- Shelf for a robot's power units, above a rocking arm; 200 a year.
- Datum: x out from a web's face, y from the drive axle, z from the floor.
- Web: M5 threads at z = 157, y = −446, −306, −166. Its top, at z = 170, drops to 125 between y = −125 and −95.
- Units (size x × y, centre): 52 × 52 at (40, −330) and (48, −232); 64 × 56 at (40, −440) and (116, −440); 32 × 36 at (110, −300); 56 × 100 at (118, −196). M4 screws 6 beyond both y ends; 1.6 kg in all. Tallest unit 54; a cover lies at z = 238.
- The arm, x = 74 to 94, swings up to z = 168 behind y = −130. From y = −98 to 42 it stands at z = 200.
- Cables continue to y = 130.
- Gearbox screws, 13 mm heads, come out upward at x = 20 and 58, y = ±30. The gearbox swings with the arm, and the heads rise to z = 169.

The shelf must fit between the swinging arm and the cover, so its height comes first. Its top is at z = 175. With 3.04 mm sheet the underside is at 172, nearly 4 mm above the arm's highest swing and 3 mm above that of the gearbox screws, and the tallest unit ends at 229.

It is one piece of zinc-plated DC01, laser-cut and bent once. The flange hangs 28 mm down the web and takes the three M5 screws. The shelf is 152 wide, enough for two rows of units. The thick sheet lets it stand out from the web without a brace.

At y = −130 it narrows to 70, because the arm stands upright beyond x = 74. This narrow part runs on to y = 130 as a bridge for cables. Its last 240 mm stand free, since the web is lower there; the flange runs on to the end and stiffens them. Four slots of 24 × 15 in it let the gearbox screws out without removing the tray. The twelve unit holes take pressed-in M4 nuts, since nobody can hold a nut underneath.

The part in build123d (millimetres):

```python
"""Power tray. x = 0 is the robot's middle, and the web's face lies at x = 232; y and z are the brief's."""

from build123d import *

COVER = 1.52
WALL = 1.9
HOOD_T = 2.66
SHEET = 3.04
BEND_R = {COVER: 1.6, WALL: 2, HOOD_T: 2.7, SHEET: 3.2}  # inside radius on the brake
CLEAR = {3: 3.4, 4: 4.5, 5: 5.5, 6: 6.6, 8: 9, 10: 11, 12: 13.5}  # clearance holes
CLINCH_HOLE = {3: 4.2, 4: 5.4, 6: 8.75}
BODY_L = 1084
END_Y = BODY_L / 2
WEB_X = 232
WHEEL_IN = 332
BOX_DEEP = 88
BOX_FLANGE = 6
BOX_SCREWS = ((-30, 30), (-36, -74))
BOX_X = WHEEL_IN - BOX_FLANGE
TRAY_Y, TRAY_W, TRAY_Z, TRAY_SCREWS, TRAY_SCREW_Z = (-482, -130), 152, 175, (-140, 0, 140), 157
TRAY_MID, TRAY_BRIDGE, KEY_HOLE = sum(TRAY_Y) / 2, (70, 130), (15, 24)  # the bridge carries cables over the reducer: its width and its end; the reducer's screws come out through it
CONTACTOR, CONTACTORS_AT, RELAY, RELAY_AT = (52, 52, 34), ((272, -330), (280, -232)), (32, 36, 24), (342, -300)
BLOCK, BLOCKS_AT, CONVERTER, CONVERTER_AT = (64, 56, 34), ((272, -440), (348, -440)), (56, 100, 30), (350, -196)
EAR = 6


def ears_of(size, about=(0, 0)):
    return [(about[0], about[1] + s * (size[1] / 2 + EAR)) for s in SIDES]


SIDES = (1, -1)
POWER_SCREWS = [*(p for at in BLOCKS_AT for p in ears_of(BLOCK, at)), *(p for at in CONTACTORS_AT for p in ears_of(CONTACTOR, at)), *ears_of(RELAY, RELAY_AT), *ears_of(CONVERTER, CONVERTER_AT)]


def outline(points, radius=0.0):
    """A sketch through corner points (x, y) or (x, y, radius)."""
    with BuildSketch() as sketch:
        with BuildLine():
            Polyline([p[:2] for p in points], close=True)
        make_face()
        for p in points:
            if r := p[2] if len(p) > 2 else radius:
                fillet(sketch.vertices().sort_by_distance((*p[:2], 0))[0], r)
    face = sketch.face()
    return face if face.normal_at().Z > 0 else -face


def folded(path, thickness, radius=None):
    """The section of a bent sheet: one face runs along the path, and the metal lies to its right."""
    radius = radius or BEND_R[thickness]
    points = [Vector(p) for p in path]
    ways = [(b - a).normalized() for a, b in zip(points, points[1:])]
    face, back = [], []
    for p, before, after in zip(points, [ways[0], *ways], [*ways, ways[-1]]):
        turn = before.cross(after).Z
        q = p + (before + after).cross(Vector(0, 0, 1)) * (thickness / (1 + before.dot(after)))
        near, far = (0, 0) if abs(turn) < 1e-9 else (radius, radius + thickness) if turn > 0 else (radius + thickness, radius)
        face.append((p.X, p.Y, near))
        back.append((q.X, q.Y, far))
    return outline(face + back[::-1])


GEARBOX_PLATE_X = BOX_X - BOX_DEEP / 2 + 3
GEARBOX_HOLES = [(BOX_X + x - GEARBOX_PLATE_X, y) for x in BOX_SCREWS[1] for y in BOX_SCREWS[0]]
side = 1
holes = {CLINCH_HOLE[4]: POWER_SCREWS}

path = [(side * (WEB_X + TRAY_W), TRAY_Z), (side * WEB_X, TRAY_Z), (side * WEB_X, TRAY_SCREW_Z - 10)]
with BuildPart() as part:
    extrude(Plane.XZ.offset(-TRAY_Y[0]) * folded(path[::-side], SHEET), TRAY_BRIDGE[1] - TRAY_Y[0], dir=(0, 1, 0))
    with Locations((side * (WEB_X + TRAY_BRIDGE[0] + TRAY_W / 2), TRAY_Y[1], TRAY_Z)):
        Box(TRAY_W, END_Y, 4 * SHEET, align=(Align.CENTER, Align.MIN, Align.CENTER), mode=Mode.SUBTRACT)
    fillet(part.edges().filter_by(Axis.Z).filter_by(lambda e: abs(e.center().X) > WEB_X + 20), 8)
    with Locations(*[Pos(side * WEB_X, TRAY_MID + y, TRAY_SCREW_Z) * Rot(0, 90, 0) for y in TRAY_SCREWS]):
        Hole(CLEAR[5] / 2, 2 * SHEET)
    with BuildSketch(Plane.XY.offset(TRAY_Z)):
        for d, spots in holes.items():
            with Locations(*spots):
                Circle(d / 2)
        with Locations(*[(side * (GEARBOX_PLATE_X + x), y) for x, y in GEARBOX_HOLES]):
            SlotOverall(KEY_HOLE[1], KEY_HOLE[0], rotation=90)
    extrude(amount=-SHEET, mode=Mode.SUBTRACT)

result = part.part
```
